- Job: the body of a ceiling bathroom heater. It carries everything and guides the air of two fans.
- Datum: module centre; x along, y across, z toward the room from the unit's top.
- Motors at (-128, 8) and (85, -8): ears at z 30, four screws on a 90 mm circle. Wheels 132 mm across, z 39 to 109.
- Exhaust spigot: face at x -241, axis y 68, z 61; screws on an 86 mm square. A weight-closed flap seats on this face.
- Heater: air pocket 88 × 232 mm at x 224.
- Fan cover: 539.5 × 268.5 mm, centred at x 14.5, underside z 118.
- Front: foam seals on a rim at z 171.8, within 595 × 295 mm. Below z 160, stay within 580 × 280 mm.
- Mains terminals, two capacitors and an M16 gland need a space apart from the air.
- LED driver at (70, 108): ears at z 20, two screws 139 mm apart along x.
- Heater's socket: 22 mm wide, 9 mm deep, let into the top of the pocket's wall at y 100.
- Screws through the fan cover into this part: four at x -170 and 177, y ±126.5, hold the front's clips; two at (277.5, ±70) hold the heater's outlet frame.
- Four hanger brackets on the back, two screws each; 160 N in all, three times the weight.
- Humid air, about 65 °C past the heater. 50,000 a year.

The shape is two air passages, a wiring space and many fixing points, so one flame-retardant PP moulding replaces a fabricated box with separate scrolls. Main walls are 2.5 mm.

Each scroll widens in four arcs and clears its wheel by about 10 mm at the tongue. Scroll walls are 1.4 mm at the top and thicken toward the floor with half a degree of draft on each face. The heater's scroll opens into the pocket; the other ends at the port.

One corner of the floor steps up to z 84. This ledge carries terminals, capacitors and gland, outside the scrolls. Wire notches open at the top, so grommets drop in with their leads already through them.

The tool opens along z, with one slide for the port. Five cover posts stand 110 mm tall; solid ones would sink and cool slowly, so they are cored from behind to walls of about 1.9 mm. Eight 14 mm deep bosses inside the floor take the hanger screws.

The model, in FreeCAD:

```python
"""Housing."""

import FreeCAD as App
import Part
from FreeCAD import Vector
from math import cos, radians, sin, sqrt, tan

WALL, THIN = 2.5, 2  # walls of the large and of the small mouldings
DRAFT, RIB_DRAFT = 1, 0.5
OVER = App.Rotation(Vector(1, 0, 0), 180)  # turned upside down
MODULE_L = 600
MODULE_W = 300
FLANGE_Z = -2
OUTLET_X = 224
CATCHES = [(x, y) for x in (-170, 177) for y in (-126.5, 126.5)]
BACK_Z, LEDGE_Z, DECK_Z, PANEL_Z = 5.5, 84, 118, 180
SEAL_FITTED = 3.7
RIM_Z = PANEL_Z + FLANGE_Z - WALL - SEAL_FITTED
RIM_L, RIM_W = MODULE_L - 7, MODULE_W - 7
BOX_L, BOX_W, BOX_R = 576, 276, 10  # leaves 12 all round for the ceiling's rails
PORT_END, HEATER_END = -240, 270  # beyond these only a shelf runs on, under the cover
LEDGE_X, LEDGE_Y = -16, -94.5  # the step that carries the wiring
FLUTE_W, FLUTE_Y = 18, 118  # the wall steps in under each of the front's clips, which sit at CATCHES
TOWERS, TOWER_D, TOWER_BORE = [(-36, 94), (-22, -72), (8, -114), (-2, 66), (160, 60)], 14.5, 12.5
SHELF_SCREWS = [(PORT_END - 8, y) for y in (-110, -5, 128)]
HANGERS = [(PORT_END + 11, -80, 180), (PORT_END + 11, 125.5, 180), (HEATER_END - 20, -125.5, 0), (HEATER_END - 20, 125.5, 0)]
HANGER_PITCH = 24
HANGER_BOSS = 14
EXHAUST_AT, BLOWER_AT = (-128, 8), (85, -8)
SCROLL_R, SCROLL_STEP, SCROLL_T = 73, 10, 1.4
TONGUE_ANGLE, TONGUE_R, FLARE, FLARE_L = -25, 9, 70, 21
POCKET_L, POCKET_W = 88, 232
LEAD_WAYS = [(EXHAUST_AT, -45, 93), (BLOWER_AT, -135, 103)]  # each motor's lead: direction, and how far to the wall
CLIP_IN = 13
CLIP_Z = 20
CLIP_REACH = 10.5
NOTCH_W = 14
NOTCH_DEEP = 8
NOTCH_SKEW = -4
HEAT_PLUG_Y = 100
HEAT_PLUG_W = 22
HEAT_PLUG_H = 9
FORKS, FORK_Z, FORK_DEEP = [(150, 85, 0), (-21, 45, 90)], 36, 12  # slotted ribs that keep the heater's leads far from the cover
MOTOR_Z = 30
MOTOR_PCD = 90
PORT_X, PORT_Y, PORT_Z = PORT_END - 1.2, 68, 61
SPIGOT_D = 98
FLANGE_OFF = 8
SPIGOT_PITCH = 86
FLAP_D = 84
SEAT_D = 80
PIN_D = 3
PIN_Z = 1.7
PIN_OFF = -18  # ahead of where the air pushes on the open flap, so that it swings to 70 degrees or more
COVER_X = 14.5
RELIEF_L, RELIEF_DEEP = 24, 0.6  # a groove down the housing's wall clears the vestige of the cover's gate
TERMINAL_AT = (-48, -107)
POLE_PITCH = 8
CAPACITORS_AT, CAPACITOR_EAR = [(-215, -119), (-139, -119)], 24.5
DRIVER_AT = (70, 108, 20)
DRIVER_PITCH = 139
CORD_AT = (-95, -116)
HEAT_WIRE = 2.6  # 1.5 mm2 in silicone, for the heater's leads
GLAND_D = 16
FRAME_EARS = [(x, y) for x in (-53.5, 53.5) for y in (-70, 70)]
CASE_SCREW = (3.5, 9.5)
MOTOR_SCREW = (4.2, 13)
TERMINAL_SCREW = (2.2, 13)
LONG_SCREW, HUNG_BOSS = (3.5, 13), 13  # and the length of bosses that hang under a wall


def polar(centre, r, angle):
    return centre[0] + r * cos(radians(angle)), centre[1] + r * sin(radians(angle))


def turned(angle):
    return App.Rotation(Vector(0, 0, 1), angle)


FRAME_SCREWS = [(OUTLET_X + x, y) for x, y in FRAME_EARS]  # two into the cover, two through it into the housing
CLIP_SCREWS = [polar(polar(at, r - CLIP_IN, a), CLIP_REACH, a + 90) for at, a, r in LEAD_WAYS]
MOTOR_SCREWS = [polar(at, MOTOR_PCD / 2, a) for at in (EXHAUST_AT, BLOWER_AT) for a in range(0, 360, 90)]
DRIVER_SCREWS = [(DRIVER_AT[0] + s * DRIVER_PITCH / 2, DRIVER_AT[1]) for s in (-1, 1)]
TERMINAL_SCREWS = [(TERMINAL_AT[0] + s * 3 * POLE_PITCH, TERMINAL_AT[1]) for s in (-1, 1)]
CAPACITOR_SCREWS = [(x + CAPACITOR_EAR, y) for x, y in CAPACITORS_AT]
SPIGOT_SCREWS = [(a * SPIGOT_PITCH / 2, b * SPIGOT_PITCH / 2) for a in (-1, 1) for b in (-1, 1)]
HANGER_SCREWS = [polar((x, y), -back, a) for x, y, a in HANGERS for back in (0, HANGER_PITCH)]
NOTCHES = [App.Placement(Vector(*polar(at, r + 0.4, a), DECK_Z), turned(a + NOTCH_SKEW)) for at, a, r in LEAD_WAYS]
HEAT_PLUG_AT = Vector(OUTLET_X - POCKET_L / 2 - 0.8, HEAT_PLUG_Y, DECK_Z)
PORT = App.Placement(Vector(PORT_X, PORT_Y, PORT_Z), App.Rotation(Vector(0, 1, 0), -90))


def level(points, z, turn=App.Rotation()):
    return [App.Placement(Vector(x, y, z), turn) for x, y in points]


def at_each(places, body):
    """Copies of the body at all those places."""
    copies = []
    for place in places:
        copy = body.copy()
        copy.Placement = place * body.Placement
        copies.append(copy)
    return copies


def section(outline, out, z):
    """The wire of a smooth anticlockwise outline, moved outward and up to z."""
    edges = []
    for edge in outline:
        first, last = edge.FirstParameter, edge.LastParameter
        points = []
        for t in (first, (first + last) / 2, last):
            p, d = edge.valueAt(t), edge.tangentAt(t)
            points.append(Vector(p.x + out * d.y, p.y - out * d.x, z))
        if isinstance(edge.Curve, Part.Line):
            edges.append(Part.LineSegment(points[0], points[2]).toShape())
        else:
            edges.append(Part.Arc(*points).toShape())
    return Part.Wire(edges)


def drafted(outline, out, z0, z1, angle):
    """A flat outline, moved outward, that stands at z0 and narrows on its way to z1."""
    narrower = out - abs(z1 - z0) * tan(radians(angle))
    return Part.makeLoft([section(outline, out, z0), section(outline, narrower, z1)], True, True)


def rectangle(length, width, r, z):
    """The wire of a round-cornered rectangle round the z axis."""
    x, y = length / 2 - r, width / 2 - r
    centres = [(x, y), (-x, y), (-x, -y), (x, -y)]
    arcs = [[Vector(*polar(c, r, 90 * k + a), z) for a in (0, 45, 90)] for k, c in enumerate(centres)]
    edges = []
    for k, arc in enumerate(arcs):
        edges.append(Part.LineSegment(arcs[k - 1][2], arc[0]).toShape())
        edges.append(Part.Arc(*arc).toShape())
    return Part.Wire(edges)


def block(length, width, r, z0, z1, angle=DRAFT, at=(0, 0)):
    """A block of that size at z0, round-cornered unless r is 0, which narrows on its way to z1."""
    d = abs(z1 - z0) * tan(radians(angle))
    if r:
        foot = rectangle(length, width, r, z0)
        tip = rectangle(length - 2 * d, width - 2 * d, r - d, z1)
        body = Part.makeLoft([foot, tip], True, True)
    else:
        x, y = length / 2, width / 2
        (low, a), (high, b) = sorted([(z0, 0), (z1, d)])
        # a wedge narrows along y, so it is stood up
        body = Part.makeWedge(a - x, low, a - y, b - y, b - x, x - a, high, y - a, y - b, x - b)
        body = body.rotated(Vector(0, 0, 0), Vector(1, 0, 0), 90)
    return body.translated(Vector(*at, 0))


def post(d, h, angle=RIB_DRAFT):
    """A drafted round post, d across at its tip at z = 0, with its root h below."""
    return Part.makeCone(d / 2 + h * sin(radians(angle)), d / 2, h, Vector(0, 0, -h))


def boss(screw, h):
    return post(2.2 * screw[0], h)


def pilot(screw, depth, share=0.8):
    """The cored hole below z = 0 in which a screw forms its thread."""
    r = round(share * screw[0], 1) / 2
    return Part.makeCone(r - depth * sin(radians(RIB_DRAFT)), r, depth, Vector(0, 0, -depth))


def box_room(inset):
    """The housing's outside (inset 0) or inside (inset WALL), with its steps."""
    room = block(BOX_L - 2 * inset, BOX_W - 2 * inset, BOX_R - inset, RIM_Z, BACK_Z + inset)
    # the shelves' undersides rise outward, as draft for the port's slide
    top, rise = DECK_Z - WALL + inset, 0.4 * (WALL - inset)
    for end, s in ((PORT_END, -1), (HEATER_END, 1)):
        x = end - s * inset
        corners = [(x, 0), (x + s * 100, 0), (x + s * 100, top + rise), (x + s, top), (x, 0)]
        side = Part.Face(Part.makePolygon([Vector(px, -BOX_W, pz) for px, pz in corners]))
        room = room.cut(side.extrude(Vector(0, 2 * BOX_W, 0)))
    # the two long edges of the back
    edges = [e for e in room.Edges if e.Length > BOX_W and e.BoundBox.ZMax < BACK_Z + inset + 0.1]
    room = room.makeFillet(4 - inset, edges)
    room = room.cut(block(400, 100, 6 + inset, 0, LEDGE_Z - WALL + inset, DRAFT, (LEDGE_X + inset - 200, LEDGE_Y + inset - 50)))
    for x, y in CATCHES:
        room = room.cut(block(FLUTE_W + 2 * inset, 40, 0, 0, DECK_Z - WALL + inset, RIB_DRAFT, (x, (FLUTE_Y - inset + 20) * y / abs(y))))
    return room


def corner_arc(before, corner, after, r):
    """Start, middle and end of the arc that rounds a corner."""
    u, v = (before - corner).normalize(), (after - corner).normalize()
    half = u.getAngle(v) / 2
    inward = (u + v).normalize()
    return corner + u * (r / tan(half)), corner + inward * (r / sin(half) - r), corner + v * (r / tan(half))


def scroll_outline(reach, pocket=False):
    """The air's room round a wheel at the origin, which turns anticlockwise and blows toward +x as far as reach."""
    s = SCROLL_STEP / 2
    low = -s - SCROLL_R - 3 * SCROLL_STEP
    tongue = polar((s, s), SCROLL_R + TONGUE_R, TONGUE_ANGLE)
    start = polar(tongue, TONGUE_R, FLARE - 90)
    knee = polar(start, FLARE_L, FLARE)
    side = [(knee[0], low + POCKET_W), knee] if pocket else [knee]

    arcs = [((s, s), SCROLL_R, (TONGUE_ANGLE, TONGUE_ANGLE / 2, 0))]
    for k, centre in enumerate([(-s, s), (-s, -s), (s, -s)]):
        arcs.append((centre, SCROLL_R + (k + 1) * SCROLL_STEP, (90 * k, 90 * k + 45, 90 * k + 90)))
    edges = [Part.Arc(*[Vector(*polar(c, r, a), 0) for a in angles]).toShape() for c, r, angles in arcs]

    points = [Vector(*p, 0) for p in [(s, low), (reach, low), (reach, side[0][1]), *side, start]]
    here = points[0]
    for before, corner, after in zip(points, points[1:], points[2:]):
        arc = corner_arc(before, corner, after, 3)
        edges.append(Part.LineSegment(here, arc[0]).toShape())
        edges.append(Part.Arc(*arc).toShape())
        here = arc[2]
    edges.append(Part.LineSegment(here, points[-1]).toShape())

    angles = (FLARE - 90, (FLARE + TONGUE_ANGLE - 270) / 2, TONGUE_ANGLE - 180)
    edges.append(Part.Arc(*[Vector(*polar(tongue, TONGUE_R, a), 0) for a in angles]).toShape())
    return edges


def scroll_wall(outline):
    """A wall round the outline, SCROLL_T thick at its top, with draft on both faces."""
    wall = drafted(outline, SCROLL_T + DECK_Z * sin(radians(RIB_DRAFT)), 1, DECK_Z, RIB_DRAFT)
    return wall.cut(drafted(outline, 0, DECK_Z, 0, RIB_DRAFT))


def flap_part(r, s, z0, z1):
    """A disc's larger (s = 1) or smaller (s = -1) part, beside the flap's pin, from z0 to z1."""
    x = PIN_OFF + PIN_D / 2 + 0.7
    y = sqrt(r**2 - x**2)
    a, b = Vector(x, -y, z0), Vector(x, y, z0)
    outline = Part.Wire([Part.Arc(a, Vector(s * r, 0, z0), b).toShape(), Part.LineSegment(b, a).toShape()])
    return Part.Face(outline).extrude(Vector(0, 0, z1 - z0))


def make_port():
    """The port's face, the seat for the flap's larger part and the spigot's bosses."""
    face = Part.makeCylinder(SPIGOT_D / 2 + 2, 2, Vector(0, 0, -2))
    seat = flap_part(FLAP_D / 2 + 1, 1, 0, PIN_Z)
    return face.fuse(seat).fuse(at_each(level(SPIGOT_SCREWS, FLANGE_OFF), boss(CASE_SCREW, FLANGE_OFF + 2)))


inside = box_room(WALL)
housing = block(RIM_L, RIM_W, 3, RIM_Z - WALL, RIM_Z).fuse(box_room(0)).cut(inside)
housing = housing.cut(block(RELIEF_L, 2 * WALL, 0, RIM_Z, DECK_Z - 1, at=(COVER_X, BOX_W / 2 - 2 * WALL + RELIEF_DEEP)))

heater_scroll = scroll_wall(scroll_outline(HEATER_END - BLOWER_AT[0] + 6, pocket=True)).translated(Vector(*BLOWER_AT, 0))
exhaust_scroll = (
    scroll_wall(scroll_outline(EXHAUST_AT[0] - PORT_END + 6))
    .rotated(Vector(0, 0, 0), Vector(0, 0, 1), 180)
    .translated(Vector(*EXHAUST_AT, 0))
)
for scroll in (heater_scroll, exhaust_scroll):
    housing = housing.fuse(scroll.common(inside))

housing = housing.cut(at_each(NOTCHES, block(6, NOTCH_W, 0, 0, -NOTCH_DEEP, 5)))
housing = housing.cut(block(6, HEAT_PLUG_W + 0.4, 0, 0, -HEAT_PLUG_H).translated(HEAT_PLUG_AT))

forks = [App.Placement(Vector(x, y, 0), turned(a)) for x, y, a in FORKS]
housing = housing.fuse(at_each(forks, block(THIN, 12, 0, BACK_Z + 1, FORK_Z, RIB_DRAFT)))
housing = housing.cut(at_each(forks, block(4, HEAT_WIRE + 0.1, 0, FORK_Z, FORK_Z - FORK_DEEP)))

# cover posts, cored from the back
housing = (
    housing.fuse(at_each(level(TOWERS, DECK_Z), boss(CASE_SCREW, 9)))
    .fuse(at_each(level(TOWERS, DECK_Z - 8), post(TOWER_D, DECK_Z - BACK_Z - 9)))
    .cut(at_each(level(TOWERS, DECK_Z), pilot(CASE_SCREW, 8.5)))
)
tower_core = Part.makeCone(TOWER_BORE / 2, TOWER_BORE / 2 - 0.9, DECK_Z - BACK_Z - 10.5)
housing = housing.cut(at_each(level(TOWERS, BACK_Z), tower_core))

for points, z, screw in ((MOTOR_SCREWS, MOTOR_Z, MOTOR_SCREW), (CLIP_SCREWS, CLIP_Z, MOTOR_SCREW), (DRIVER_SCREWS, DRIVER_AT[2], LONG_SCREW)):
    housing = housing.fuse(at_each(level(points, z), boss(screw, z - BACK_Z - 1)))
    housing = housing.cut(at_each(level(points, z), pilot(screw, z - BACK_Z - WALL)))

for points, z, screw in ((CAPACITOR_SCREWS, LEDGE_Z, CASE_SCREW), (TERMINAL_SCREWS, LEDGE_Z, TERMINAL_SCREW), (SHELF_SCREWS + CATCHES + FRAME_SCREWS[2:], DECK_Z, CASE_SCREW)):
    housing = housing.fuse(at_each(level(points, z - HUNG_BOSS, OVER), boss(screw, HUNG_BOSS - 1)))
    housing = housing.cut(at_each(level(points, z), pilot(screw, HUNG_BOSS - 1.5)))

# mates with an M16 cable gland
housing = housing.cut(Part.makeCylinder(GLAND_D / 2 + 0.15, WALL, Vector(*CORD_AT, LEDGE_Z - WALL)))

housing = housing.fuse(at_each(level(HANGER_SCREWS, BACK_Z + HANGER_BOSS), boss(MOTOR_SCREW, HANGER_BOSS - 1)))
housing = housing.cut(at_each(level(HANGER_SCREWS, BACK_Z, OVER), pilot(MOTOR_SCREW, HANGER_BOSS - THIN)))

housing = housing.fuse(at_each([PORT], make_port()))
# the port is wider where the flap's smaller part swings in
housing = housing.cut(at_each([PORT], flap_part(FLAP_D / 2 + 1.3, -1, -4, 4)))
housing = housing.cut(at_each([PORT], Part.makeCylinder(SEAT_D / 2, 8, Vector(0, 0, -4))))
housing = housing.cut(at_each([PORT * p for p in level(SPIGOT_SCREWS, FLANGE_OFF)], pilot(CASE_SCREW, FLANGE_OFF)))

result = housing.removeSplitter()
Part.show(result)
```
